Turned by a handwheel, this shaft drives an 80-tooth bronze wheel and must hold its load when the hand lets go. The wheel is module 1.6, pressure angle 20 degrees, cut for a right-hand single-start worm of 32 mm pitch diameter at 80 mm centres. Measured along the shaft from the point directly above the wheel's axis, a 150 mm wide post, which may vary by 1.2 mm, carries a bearing on each side. Their 20 mm bore inner rings run from 77.3 to 108.3 mm. The shaft goes in through a 44 mm opening. The handwheel's 30 mm hub butts on the front ring, with a 6 x 6 x 14 mm key and an M10 end screw with washer. At rated load the thrust is 2.0 kN either way and the torque 5 N m. It runs in grease; 200 a year.

Sliding on bronze under load calls for hard, smooth flanks, so I cut the worm in one piece with the shaft from 16MnCr5, case-harden it, grind the seats and polish the thread. The lead angle is atan(1.6/32) = 2.9 degrees, low enough for friction to hold the load.

The thread is 44 mm long and 35.2 mm across, so it passes the 44 mm opening. Bevelled ends let the cutter run out. Beside it the shaft drops to 25 mm, below the 28 mm thread root, and ends in shoulders for the bearings.

The front ring is clamped between its shoulder and the handwheel hub, so it takes thrust both ways. The rear shoulder stands 2 mm short of its ring, which absorbs the post's tolerance. Grooves 0.4 mm deep beside both shoulders let the grinding wheel finish the seats.

The shaft stops 1 mm inside the hub's face, so the washer pulls on the hub. The M10 thread is 14 mm deep and ends where the keyway begins. Its hole is masked during carburising, because a case-hardened thread this fine would be brittle.

The part in FreeCAD (millimetres):

```python
"""Worm shaft. z = 0 in the middle of the worm, the handwheel's end toward +z. The seats are ground; the flanks are polished after hardening, not ground"""

import math
import FreeCAD as App
import Part
from FreeCAD import Vector

COLUMN = 150
TUBE_PLAY = 2  # room on the worm shaft for the column's width, which is rolled to 1.2 either way
UCF204 = dict(side=86, bolts=64, hole=12, flange=12, hub=60, high=25.5, bore=20, ring=28.2, start=2.3, end=33.3, grub=6, grub_l=5, grub_at=28.5)
SHAFT_PLAY = 0.02  # within h7
MODULE = 1.6
PRESSURE = 20
WORM_PITCH_D, WORM_L, WORM_BEVEL, WORM_NECK, NECK_R = 32, 44, 3.8, 25, 1
LEAD = math.pi * MODULE
WORM_D, WORM_ROOT = WORM_PITCH_D + 2 * MODULE, WORM_PITCH_D - 2.5 * MODULE
HAND_KEY = dict(w=6, h=6, l=14, shaft=3.5, hub=2.8)
HUB_L = 30
END_BOLT, END_TAP, END_DRILL, END_DEEP = 10, 14, 8.5, 18
RELIEF_R, RELIEF_DEEP = 1.5, 0.4
CHAMFER = 1
FRONT_SHOULDER = COLUMN / 2 + UCF204["start"]  # the end bolt clamps the front ring between it and the hub, for the thrust both ways
REAR_SHOULDER = TUBE_PLAY - FRONT_SHOULDER
HUB_SEAT = COLUMN / 2 + UCF204["end"]
WORM_REAR, WORM_FRONT = -HUB_SEAT - CHAMFER, HUB_SEAT + HUB_L - 1
HAND_KEY_AT = HUB_SEAT + HAND_KEY["l"] / 2 + 1


def shaft_keyway(key, diameter, at):
    """A closed keyway on the +x side of a shaft along z."""
    x = diameter / 2 - key["shaft"]
    r = key["w"] / 2
    low, high = at - key["l"] / 2 + r, at + key["l"] / 2 - r
    outline = [
        Part.LineSegment(Vector(x, -r, low), Vector(x, -r, high)),
        Part.Arc(Vector(x, -r, high), Vector(x, 0, high + r), Vector(x, r, high)),
        Part.LineSegment(Vector(x, r, high), Vector(x, r, low)),
        Part.Arc(Vector(x, r, low), Vector(x, 0, low - r), Vector(x, -r, low)),
    ]
    wire = Part.Wire([g.toShape() for g in outline])
    return Part.Face(wire).extrude(Vector(key["h"], 0, 0))


def relief(diameter, at):
    """A round groove beside a bearing's shoulder."""
    return Part.makeTorus(
        diameter / 2 + RELIEF_R - RELIEF_DEEP, RELIEF_R - 0.01, Vector(0, 0, at), Vector(0, 0, 1)
    )


slope = math.tan(math.radians(PRESSURE))
gap = lambda r: LEAD / 4 + (r - WORM_PITCH_D / 2) * slope
root, out = WORM_ROOT / 2, WORM_D / 2 + 0.5
tooth_gap = Part.makePolygon([
    Vector(root, 0, -gap(root)),
    Vector(out, 0, -gap(out)),
    Vector(out, 0, gap(out)),
    Vector(root, 0, gap(root)),
    Vector(root, 0, -gap(root)),
])
helix = Part.Wire(Part.makeHelix(LEAD, LEAD, WORM_PITCH_D / 2).Edges)
turn = helix.makePipeShell([tooth_gap], True, True)

worm, neck = WORM_D / 2, WORM_NECK / 2
seat = (UCF204["bore"] - SHAFT_PLAY) / 2
profile = [
    (0, WORM_REAR),
    (seat - CHAMFER, WORM_REAR),
    (seat, WORM_REAR + CHAMFER),
    (seat, REAR_SHOULDER),
    (neck, REAR_SHOULDER),
    (neck, -WORM_L / 2),
    (worm - WORM_BEVEL, -WORM_L / 2),
    (worm, -WORM_L / 2 + WORM_BEVEL),
    (worm, WORM_L / 2 - WORM_BEVEL),
    (worm - WORM_BEVEL, WORM_L / 2),
    (neck, WORM_L / 2),
    (neck, FRONT_SHOULDER),
    (seat, FRONT_SHOULDER),
    (seat, WORM_FRONT - CHAMFER),
    (seat - CHAMFER, WORM_FRONT),
    (0, WORM_FRONT),
    (0, WORM_REAR),
]
shaft = Part.Face(Part.makePolygon([Vector(0, r, z) for r, z in profile])).revolve(
    Vector(0, 0, 0), Vector(0, 0, 1), 360
)
neck_edges = [
    e
    for e in shaft.Edges
    if isinstance(e.Curve, Part.Circle)
    and abs(e.Curve.Radius - neck) < 0.001
    and abs(e.Curve.Center.z) < WORM_L / 2 + 0.1
]
shaft = shaft.makeFillet(NECK_R, neck_edges)

turns = math.ceil(WORM_L / 2 / LEAD)
for k in range(-turns, turns):
    shaft = shaft.cut(turn.translated(Vector(0, 0, k * LEAD)))

shaft = shaft.cut(shaft_keyway(HAND_KEY, UCF204["bore"], HAND_KEY_AT))
for at in (REAR_SHOULDER - RELIEF_R, FRONT_SHOULDER + RELIEF_R):
    shaft = shaft.cut(relief(UCF204["bore"], at))

end, down = Vector(0, 0, WORM_FRONT), Vector(0, 0, -1)
shaft = shaft.cut(Part.makeCylinder(END_DRILL / 2, END_DEEP, end, down))
result = shaft.cut(Part.makeCylinder(END_BOLT / 2, END_TAP, end, down))
Part.show(result)
```
